- Brings the light of sixteen blue LEDs to sixteen crisp dots, the eyes of a small figure's face.
- Datum in mm: x from the face's centre, y ahead of the head's seam, z from the eye line.
- LED board: flat, front at y 20. Keep 1 clear above it at the LEDs.
- Dots: eyes centred at x ±10.8. In each, columns at ±4.725 have dots at z −3.5 and 0; columns at ±1.575 have dots at z 0 and 3.5.
- Mask in front: 1.6 thick, close behind the lens, with 2.4 holes at the dots.
- Lens before the mask: its back is 1.32 inside a boxy head, half width 32, depth 31.5, centre z −9, 32.6 up and 32.1 down, conic weights 1.6 and 1.65, tapered 1.5° a side toward the front.
- Screw bosses, 4.8 across, at x 0, z ±6.4.
- A 2.5 foam pad, 8 x 4, on the board's centre.
- Indoors; 100,000 a year.

The board is flat and the face is curved, so each dot gets its own pin, cut to the curve of the lens. The pins are about 2.15 mm across at the tip and taper wider to the root, which lets them enter the 2.4 mm holes and leave the mould. They end just behind the lens, so each dot stays sharp.

A plate 1.2 mm thick joins them, with one field for each eye. The bridge between the fields is only 5 mm high, to pass between the two screw bosses. Behind each dot a short pin reaches back to 1.4 mm from the board and picks up its LED.

A rib on the bridge squeezes the foam to 1.7 mm, which holds the guide forward and stops it buzzing. Four small posts end 0.3 mm from the board, to keep the guide from rocking on to the LEDs. When it tilts until the posts behind one eye touch, it turns on the outermost pins of the other eye, 26.3 mm from those posts and 31.05 mm from the outermost short pins. These then move back 0.3 × 31.05 / 26.3 = 0.35 mm and stay 1.05 mm from the board, just clear of the 1 mm kept for the LEDs. Short pins that ended at 1.1 mm would come to 0.75 mm, 0.25 mm inside that room.

Translucent polycarbonate, injection moulded, carries the light.

The model, in CadQuery:

```python
"""Eye light guide. A pin for each dot leads the light of its LED through the mask; a pad on its rib holds the pins against the lens.
Here the front is -y, and z counts from the helmet's centre, 2 below the eye line."""

import math
import cadquery as cq

DRAFT = 1.0
POST_DRAFT = 0.8
SLOPE = math.tan(math.radians(DRAFT))
FOAM_FITTED = 1.7
PRESSURE_PAD = (8, 4, 1)
HEAD = (0, -7, 0, 32, 31.5, 18, 32.6, 32.1, 1.6, 1.65)  # about the helmet's centre
FACE_LENS = 1.4
EYE_X, EYE_Z, EYE_PITCH, EYE_DOT = 10.8, 2, (3.15, 3.5), 2.3
# the figure's left eye; the right one mirrors it
EYE_DOTS = [(EYE_X + i * EYE_PITCH[0], EYE_Z + j * EYE_PITCH[1]) for i, j in ((-1.5, -1), (-1.5, 0), (-0.5, 0), (-0.5, 1), (0.5, 1), (0.5, 0), (1.5, 0), (1.5, -1))]
EYE_Y = -20
GUIDE_Y = (-24, -22.8)


def conic(t, weight):
    """The shares of the three corner points at t along a conic section."""
    shares = ((1 - t) ** 2, 2 * t * (1 - t) * weight, t**2)
    return [share / sum(shares) for share in shares]


def head(wall=0.0, slope=1.5 * SLOPE, depth=8, steps=24):
    """The head behind the figure's left eye: its front surface of conic sections, less a wall, carried back by depth."""
    x, z, _, wide, front, _, up, _, plan, rise = HEAD
    a, b, c = wide - wall, front - wall, up - wall
    corner = ((1, 0), (1, 1), (0, 1))

    def point(u, v):
        px = py = pz = 0
        for i, (r, h) in zip(conic(u, rise), corner):
            for j, (p, q) in zip(conic(v, plan), corner):
                px += i * j * a * r * p * (1 - b / a * q * slope)
                py -= i * j * b * r * q
                pz += i * j * c * h * (1 - b / c * r * q * slope)
        return cq.Vector(x + px, py, z + pz)

    # from the seam up past the eye, and from its outer side to the middle
    points = [[point(0.5 * m / steps, 0.5 + 0.5 * n / steps) for n in range(steps + 1)] for m in range(steps + 1)]
    face = cq.Face.makeSplineApprox(points, tol=1e-3, minDeg=3, maxDeg=6)
    return cq.Solid.extrudeLinear(face, cq.Vector(0, depth, 0))


def post(x, z, tip, root, d, draft=POST_DRAFT):
    """A round post along y: d across at its tip, and wider toward its root."""
    high = abs(root - tip)
    return cq.Solid.makeCone(d / 2, d / 2 + high * math.tan(math.radians(draft)), high, cq.Vector(x, tip, z), cq.Vector(0, root - tip, 0))


def rib(x, z, tip, root, long, thick, draft=POST_DRAFT):
    """A rib along y: long x thick at its tip, and wider toward its root."""
    more = 2 * abs(root - tip) * math.tan(math.radians(draft))
    return (
        cq.Workplane("XZ", origin=(x, tip, z))
        .rect(long, thick)
        .workplane(offset=tip - root)
        .rect(long + more, thick + more)
        .loft(ruled=True)
    )


front, back = GUIDE_Y
guide = (
    cq.Workplane("XZ", origin=(0, back, EYE_Z))
    .pushPoints([(EYE_X, 0), (-EYE_X, 0)])
    .rect(4 * EYE_PITCH[0] + 0.6, 3 * EYE_PITCH[1] + 4)
    .extrude(back - front)
    .edges("|Y")
    .fillet(3)
)
guide = guide.union(cq.Workplane("XZ", origin=(0, back, EYE_Z)).rect(2 * EYE_X, 5).extrude(back - front))

lens = head(FACE_LENS - 0.06)
posts = [post(x, z, front - 7, front, EYE_DOT - 0.2).intersect(lens) for x, z in EYE_DOTS]
posts += [post(x, z, EYE_Y - 1.4, back, EYE_DOT - 0.3) for x, z in EYE_DOTS]  # stay 1 clear of the board even when the guide tilts on to its posts
posts += [post(EYE_X, EYE_Z + way * 6, EYE_Y - 0.3, back, 1.6) for way in (1, -1)]
for pin in posts:
    guide = guide.union(pin).union(pin.mirror("YZ"))

guide = guide.union(rib(0, EYE_Z, EYE_Y - FOAM_FITTED, back, PRESSURE_PAD[0] - 1, 1))

result = guide
```
